Design the bearing for the cam that spreads the shoes of a trailer's drum brake. Its axis lies 76 mm from the wheel's axis, and it is carried by a 7.94 mm backplate that will be bored to suit. With the backplate's shoe side as datum, the cam's 30 mm collar sits 16 mm toward the shoes, and the face of its lever 76.3 mm the other way, where the cable clears the tyre. The cam's journal measures 21.9 mm and turns only a few degrees at a time. The cable pulls with up to about 2.3 kN, 71.3 mm from the datum on the lever's side. The drum's bore has a radius of 100 mm, and a hub of 33 mm radius surrounds the wheel's axis. It must work in spray and brake dust; 600 a year.

The cable pulls far from the backplate, so the cam needs support almost up to its lever. A short bearing in the plate alone would let it tilt. I make one long sleeve, turned from S355 bar, drilled and reamed, and weld it through the backplate. The weld can draw the bore in by as much as the journal's play, so the 22 mm reamer goes through once more afterwards.

It is 92.1 mm long. One end meets the cam's collar, and the other stops 0.2 mm short of the lever, so the two hold the cam endways without pinching it. The 22 mm bore leaves the journal 0.1 mm of play.

The outside is 34 mm, which gives the 30 mm collar a full face to run on and leaves 7 mm to the drum. The cable acts 63.4 mm from the backplate's near face and bends the sleeve there to 2,300 x 63.4 / 3,182 = 46 MPa, so 6 mm of wall is ample. The rims at both ends have 0.5 mm chamfers.

Steel that turns dry on steel in spray and brake dust can rust and seize, and then the brake drags or fails. So the sleeve takes an M6 grease nipple, tapped through the 6 mm wall 34 mm from the backplate's near face, halfway to the lever. It points away from the wheel's axis, as the hub leaves only 76 - 33 - 17 = 26 mm on the other side, too little for the nipple and a grease gun. The hole is tapped before the last reaming, which takes its burr out of the bore. There the cable bends the sleeve to 2,300 x 29.4 / 3,182 = 21 MPa, and even three times that at the hole's edge is little for S355. The cam is to be greased sparingly, so that none reaches the linings.

The part in build123d (millimetres):

```python
"""Cam boss. z runs along the cam's axis toward the shoes, from the plane of the wheel's mounting face; the backplate's shoe side lies at z = -76. y points away from the wheel's axis."""

from math import radians, sin, tan
from build123d import *

WHEEL_Y = 740
ARM_Y = 580
ARM_T = 25.4
SHOE_Z = -46
CABLE_Z = ARM_Y + ARM_T / 2 - WHEEL_Y
CAM_LEVER_Z = CABLE_Z - 5
CAM_BORE = 22
CAM_BOSS = 34
NIPPLE_D = 6  # M6 for the grease nipple; the thread is drawn plain
NIPPLE_Z = -76 - 7.94 - 34  # 34 from the backplate's face on the lever's side


def run_of(points, radii, closed):
    """Lines from point to point, with an arc of the given radius at each corner."""
    stops = []
    for k, (corner, r) in enumerate(zip(points, radii)):
        if not r:
            stops.append([corner])
            continue
        back, ahead = (points[k - 1] - corner).normalized(), (points[(k + 1) % len(points)] - corner).normalized()
        half = radians(back.get_angle(ahead)) / 2
        stops.append([corner + back * (r / tan(half)), corner + (back + ahead).normalized() * (r / sin(half) - r), corner + ahead * (r / tan(half))])
    edges = []
    for here, there in zip(stops, stops[1:] + stops[:1] * closed):
        if len(here) == 3:
            edges.append(Edge.make_three_point_arc(*here))
        if (there[0] - here[-1]).length > 1e-4:
            edges.append(Edge.make_line(here[-1], there[0]))
    return Wire(edges)


def outline(points, plane=Plane.XY):
    """A closed sketch; a third number rounds that corner."""
    if sum(a[0] * b[1] - a[1] * b[0] for a, b in zip(points, [*points[1:], points[0]])) < 0:
        points = points[::-1]
    return plane * Face(run_of([Vector(p[0], p[1]) for p in points], [p[2] if len(p) > 2 else 0 for p in points], True))


def section(points):
    """Half the section of a round piece, as radius and z."""
    return outline(points, Plane.XZ)


def stepped(z, *steps, bore=0):
    """Half the section of a shaft or bush that begins at z; each step is a diameter and the z where it ends."""
    points = [(bore / 2, z)]
    for d, end in steps:
        points += [(d / 2, z), (d / 2, end)]
        z = end
    return section([*points, (bore / 2, z)])


with BuildPart() as p:
    revolve(stepped(CAM_LEVER_Z + 0.2, (CAM_BOSS, SHOE_Z - 14), bore=CAM_BORE), Axis.Z)
    chamfer(p.edges().filter_by(GeomType.CIRCLE), 0.5)
    add(Solid.make_cylinder(NIPPLE_D / 2, CAM_BOSS, Plane((0, 0, NIPPLE_Z), z_dir=Vector(0, 1, 0))), mode=Mode.SUBTRACT)  # through one wall only

result = p.part
```
